A drone's spray tank hangs under its frame, with batteries and pumps fixed to it. One such hanger on each side carries it. Heights are below the frame plate's flat underside; lengths are from the hanger's middle.

- It meets the plate at two points, 88 mm to either side. An M6 screw comes down through the plate at each, and reaches 11 mm below it.
- The tank rests on a rail 124 mm long and 20 mm wide, centred, with its underside at 216 mm. One M4 screw from below, in the middle, holds hanger, rail and tank together.
- The tank's side has an upright notch, 36 mm wide, round each fixing point's line. The notch's floor is 5.3 mm inboard of that line.
- Load: 165 N at rest and 264 N at full throttle, spread along the rail.
- Wet, with spray chemicals.
- 800 a year.

Two fixing points above and a long rest below make a U. A single bent tube does it without joints: 6061, bent in the T4 temper to a 20 mm radius, then aged to T6.

The tube is 10 mm outside with a 2.5 mm wall. Its 5 mm bore is the tapping size for M6, so both ends are threaded directly, 14 mm deep. The legs are 10 mm wide and have 13 mm to spare on either side in the 36 mm notches, but only 0.3 mm to the notches' floors. A moulded tank will vary by more than that and may lean on the legs, which are long enough to spring to fit.

The weak spot is the middle, where a 4.5 mm hole for the M4 screw leaves a section modulus of about 34 mm³. If the corners are taken as hinges, an even load gives 132 N x (88 - 31) mm = 7.5 N m there, or 220 MPa at full throttle. That is just under the alloy's yield of about 240 MPa. The bent corners are stiff and will lower it, but a first batch should be proof-loaded.

CAD program (CadQuery, mm):

```python
"""Tank hanger, placed as in the drone: z points up, the plate's underside is at z = 485, and the hanger's middle is at x = 175, y = 0."""

import cadquery as cq

CLEAR = {3: 3.4, 4: 4.5, 5: 5.5, 6: 6.6}
ARM_Z = 510
ROOT = 46
PLATE_T = 2
FLOOR_Z = ARM_Z - ROOT / 2
UNDER_Z = FLOOR_Z - PLATE_T
LEDGE_Z = 273
HANGER_D, HANGER_WALL, HANGER_BEND, HANGER_X, HANGER_Y, HANGER_THREAD = 10, 2.5, 20, 175, 88, 14
RAIL_T = 4
HANGER_Z = LEDGE_Z - RAIL_T - HANGER_D / 2

path = (
    cq.Workplane("YZ", origin=(HANGER_X, 0, 0))
    .moveTo(-HANGER_Y, UNDER_Z)
    .lineTo(-HANGER_Y, HANGER_Z + HANGER_BEND)
    .tangentArcPoint((-HANGER_Y + HANGER_BEND, HANGER_Z), relative=False)
    .lineTo(HANGER_Y - HANGER_BEND, HANGER_Z)
    .tangentArcPoint((HANGER_Y, HANGER_Z + HANGER_BEND), relative=False)
    .lineTo(HANGER_Y, UNDER_Z)
)

tube = (
    cq.Workplane("XY", origin=(HANGER_X, -HANGER_Y, UNDER_Z))
    .circle(HANGER_D / 2)
    .circle(HANGER_D / 2 - HANGER_WALL)
    .sweep(path)
)

rail_hole = (
    cq.Workplane("XY", origin=(HANGER_X, 0, HANGER_Z - HANGER_D / 2 - 1))
    .circle(CLEAR[4] / 2)
    .extrude(HANGER_D + 2)
)

threads = (
    cq.Workplane("XY", origin=(HANGER_X, 0, UNDER_Z - HANGER_THREAD))
    .pushPoints([(0, -HANGER_Y), (0, HANGER_Y)])
    .circle(6 / 2)
    .extrude(HANGER_THREAD + 1)
)

result = tube.cut(rail_hole).cut(threads)
```
